Job: keep coolant and chips off the belt drive in the side of a robot's upper arm, and let a fitter reach the belt.

Measure on the arm's flat joint face, x across and y along it from the shoulder axis. The face is a tongue. Its top is a half-round of radius 52.1 about (0, 400), and it widens to about ±60 near y = 190. The lower edge passes through (50, 171), (-11, 175) and (-50, 187).

M4 threads, 9.5 mm deep: (-52, 200), (-10, 182), (52, 181), (±49.5, 298), (±46.5, 405), (0, 446.5). A gasket, 0.8 mm when squeezed, follows the rim. Its opening is about 94 mm wide at the bottom and 82 at the top.

Two pulleys, on (0, 222.5) and (0, 400), stand up to 16 mm above the face. Nothing limits the outside. One metre of water presses on a cover of the tongue's size with about 290 N. Yearly need: 2,000.

Eight screws must keep a long gasket tight, and two are 117 mm apart. A thin flat plate would bend between them. A deep dish is stiffer, because its side walls stand on edge along the gasket. I make it a pressure die casting in A380, with 2.5 mm walls, 2.1 mm round the screw recesses, and 3° of draft. A plastic moulding would be lighter, but would creep under the screw heads and let the gasket relax.

The rim stays within 4 mm of the tongue's edge. The roof is arched across with a radius of 200 mm, which stiffens it and sheds coolant. It is 32 mm high at the lower end and falls by 1° toward the elbow. That leaves about 10 mm or more over the pulleys, more than they need.

Screws through the full height would be long, so their heads sit in recesses 11 mm above the joint, and M4 × 20 is enough. The recesses open to the side, so chips wash out. The roof's edge is rounded by 6.5 mm.

CAD program (CadQuery, mm):

```python
"""Left arm cover."""

import math
import cadquery as cq

UPPER_ARM = 400
COVER_DRAFT = 3
COVER_WALL = 2.5
CLEAR = {2: 2.4, 3: 3.4, 4: 4.5, 5: 5.5, 6: 6.6, 8: 9, 10: 11}
ARM_COVER = [(-50, 199, 9), (-11, 185, 10), (50, 181, 9), (0, UPPER_ARM, 52)]
LEFT_COVER_H, ARM_COVER_CROWN, ARM_COVER_FALL, ARM_COVER_SEAT = 32, 200, 1, 11
ARM_SCREWS = [(-52, 200), (-10, 182), (52, 181), (49.5, 298), (46.5, 405), (0, 446.5), (-46.5, 405), (-49.5, 298)]


def tangents(circles):
    """Where a band leaves each circle (x, y, r) for the next; counter-clockwise, r negative in a hollow."""
    spans = []
    for (x0, y0, r0), (x1, y1, r1) in zip(circles, circles[1:] + circles[:1]):
        a = math.atan2(y1 - y0, x1 - x0) - math.acos((r0 - r1) / math.hypot(x1 - x0, y1 - y0))
        spans.append(((x0 + r0 * math.cos(a), y0 + r0 * math.sin(a)), (x1 + r1 * math.cos(a), y1 + r1 * math.sin(a))))
    return spans


def outline(circles, inset=0.0, z=0.0):
    """The closed band laid round the circles, at height z."""
    spans = tangents([(x, y, r - inset) for x, y, r in circles])
    band = cq.Workplane("XY", origin=(0, 0, z)).moveTo(*spans[0][0])
    for (_, b), (c, _) in zip(spans, spans[1:] + spans[:1]):
        band = band.lineTo(*b).tangentArcPoint(c, relative=False)
    return band.close()


def dish(circles, high, inset=0.0, below=0.0):
    return outline(circles, inset, -below).extrude(high + below, taper=COVER_DRAFT)


def way_out(x, y, rim):
    """The unit direction from a screw to the nearest point of the rim, or out over its corner."""
    spans = tangents(rim)
    for (u, v, r), (_, p), (q, _) in zip(rim, spans[-1:] + spans, spans):
        if r < 10 and math.dist((x, y), (u, v)) < 5:
            corner = cq.Vector(p[0] - u, p[1] - v).normalized() + cq.Vector(q[0] - u, q[1] - v).normalized()
            return corner.normalized()
    # the nearest point lies square to a straight span or radially from a circle
    ways = [cq.Vector(b[1] - a[1], a[0] - b[0]).normalized() for a, b in spans]
    ways += [cq.Vector(x - u, y - v).normalized() for u, v, _ in rim]
    return min(ways, key=lambda w: max((u - x) * w.x + (v - y) * w.y + r for u, v, r in rim))


def notches(points, rim, d, z0, z1, round_floor=0.0):
    """A hollow round each screw that opens toward the rim, or out over its corner."""
    tools = []
    for x, y in points:
        way = way_out(x, y, rim)
        ends = [(x, y, d / 2), (x + 12 * way.x, y + 12 * way.y, d / 2 + (3 if round_floor else 6))]
        notch = outline(ends, z=z0).extrude(z1 - z0, taper=-COVER_DRAFT)
        if round_floor:
            notch = notch.faces("<Z").edges().fillet(round_floor)
        tools.append(notch)
    return tools


def cored_holes(points, top):
    """The pins that form the M4 screw holes."""
    pin = cq.Solid.makeCone((CLEAR[4] + 0.06 * (top + 1)) / 2, CLEAR[4] / 2, top + 1, cq.Vector(0, 0, -1))
    return cq.Workplane("XY").pushPoints(points).eachpoint(lambda loc: pin.moved(loc))


NOTCH, BOSS = 8.8, 13


def crown(high):
    """Arched across, and falling gently toward the elbow."""
    fall = math.radians(ARM_COVER_FALL)
    plane = cq.Plane(
        origin=(0, ARM_COVER[1][1], high - ARM_COVER_CROWN),
        xDir=(1, 0, 0),
        normal=(0, math.cos(fall), -math.sin(fall)),
    )
    return cq.Workplane(plane).workplane(offset=-40).circle(ARM_COVER_CROWN).extrude(340)


def make_left_arm_cover():
    """The outside with its screw recesses, less the hollow under it."""
    high = LEFT_COVER_H
    outside = dish(ARM_COVER, high + 1).intersect(crown(high))
    outside = outside.faces(">Z").edges().fillet(6.5)
    for notch in notches(ARM_SCREWS, ARM_COVER, NOTCH, ARM_COVER_SEAT, high + 2, 0.7):
        outside = outside.cut(notch)

    inside = dish(ARM_COVER, high, COVER_WALL, 1).intersect(crown(high - COVER_WALL))
    inside = inside.faces(">Z").edges().fillet(4)
    for boss in notches(ARM_SCREWS, ARM_COVER, BOSS - 1.4, -2, high + 2):
        inside = inside.cut(boss)

    return outside.cut(inside).cut(cored_holes(ARM_SCREWS, ARM_COVER_SEAT))


result = make_left_arm_cover()
```
